Inside a robot's balancing cylinder, two nested compression springs push on a moving plate, which passes their force to a pull rod. Please design that plate.

Datum is the face on which the springs sit. The springs measure 148/190 and 104/134 mm inside/outside, and the inner one must stay centred. The rod is 40 mm thick; its head, 56 mm across, bears from behind, 20 mm behind the datum, and has a 1.5 mm bevel in the corner under it. A guide ring on the rod begins 10 mm in front of the datum.

The plate travels 194 mm in a honed steel tube of 194 mm bore, lightly greased, and must not scrape it. Air has to pass from one side to the other. Together the springs press with 11.2 to 20.1 kN, two thirds of it from the outer one. 300 plates a year are needed.

The springs load the plate near its rim and the rod's head holds it near the middle, so it bends like a dish. At 20 mm thick the average stress across a diameter through two air holes is about 328,000 N mm / 9,400 mm³ = 35 MPa. C45 carries that without heat treatment, and the plate is simply turned and drilled.

A boss of 101 mm, 10 mm high, centres the inner spring with 1.5 mm of play and meets the guide ring. The bore's rear edge has a 2 mm chamfer that clears the bevel under the rod's head.

The rim is 192.6 mm, which leaves 0.7 mm to the tube. A groove 10 mm wide and 0.9 mm deep takes a PTFE strip 1.5 mm thick; it stands 0.6 mm proud, so only the strip touches.

Six 6 mm holes on a 141 mm circle let the air through. They lie in the 7 mm ring between the two springs' seats.

The part in build123d (millimetres):

```python
"""Spring plate. The datum, the face on which the springs sit, is at z = -234; the front is toward +z."""

from math import cos, hypot, radians, sin
from build123d import *

LEAD = 0.5
SPRING_Z = (-234, 374)
PIN_R = 20
SPIGOT_R = 50.5
SPIGOT_L = 10
PISTON_Z = (SPRING_Z[0] - 20, SPRING_Z[0] + SPIGOT_L)
PISTON = [(PIN_R, PISTON_Z[0], -2), (96.3, PISTON_Z[0], -1), (96.3, SPRING_Z[0], -1), (SPIGOT_R, SPRING_Z[0]), (SPIGOT_R, PISTON_Z[1], -2), (PIN_R, PISTON_Z[1], -LEAD)]
STRIP_R, STRIP_Z = (95.4, 96.9), (-249, -239)  # PTFE guide strip 1.5 x 10 round the spring plate
AIR_HOLES, AIR_HOLE_D, AIR_HOLE_CIRCLE = 6, 6, 141  # between the two springs' seats; they let the air pass the spring plate
FOOT_END = (Align.CENTER, Align.CENTER, Align.MIN)
CUT = Mode.SUBTRACT


def polar(r, angle):
    return r * cos(radians(angle)), r * sin(radians(angle))


HOME = Location()


def ring(at, circle, angles, z=0, start=0):
    angles = [start + 360 * k / angles for k in range(angles)] if isinstance(angles, int) else angles
    return [at * Pos(*polar(circle / 2, a), z) for a in angles]


def chamfered(points):
    """The corners with each chamfer written out as two."""
    out = []
    for k, p in enumerate(points):
        if len(p) > 2 and p[2] < 0:
            for q in (points[k - 1], points[(k + 1) % len(points)]):
                share = -p[2] / hypot(q[0] - p[0], q[1] - p[1])
                out.append((p[0] + (q[0] - p[0]) * share, p[1] + (q[1] - p[1]) * share))
        else:
            out.append(p)
    return out


def outline(points):
    points = chamfered(points)
    if sum(a[0] * b[1] - a[1] * b[0] for a, b in zip(points, points[1:] + points[:1])) < 0:
        points = points[::-1]
    with BuildSketch() as sketch:
        Polygon(*[p[:2] for p in points], align=None)
        for p in points:
            if len(p) > 2:
                fillet(sketch.vertices().sort_by_distance((p[0], p[1], 0))[0], p[2])
    return sketch.sketch


def oblong(u, v, r=0):
    """A rectangle from u[0] to u[1] and v[0] to v[1]; a single number is a width about the middle."""
    u, v = [w if isinstance(w, tuple) else (-w / 2, w / 2) for w in (u, v)]
    return [(a, b, r) if r else (a, b) for a, b in ((u[0], v[0]), (u[1], v[0]), (u[1], v[1]), (u[0], v[1]))]


def turned(section, at=HOME, mode=Mode.ADD):
    with BuildPart() as feature:
        revolve(Plane.XZ * outline(section), Axis.Z)
    add(at * feature.part, mode=mode)


def rounds(places, d, z0, z1, mode=Mode.ADD):
    with Locations(*[at * Pos(0, 0, min(z0, z1)) for at in (places if isinstance(places, list) else [places])]):
        Cylinder(d / 2, abs(z1 - z0), align=FOOT_END, mode=mode)


with BuildPart() as part:
    turned(PISTON)
    turned(oblong(STRIP_R, STRIP_Z), mode=CUT)
    rounds(ring(HOME, AIR_HOLE_CIRCLE, AIR_HOLES), AIR_HOLE_D, *PISTON_Z, CUT)

result = part.part
```
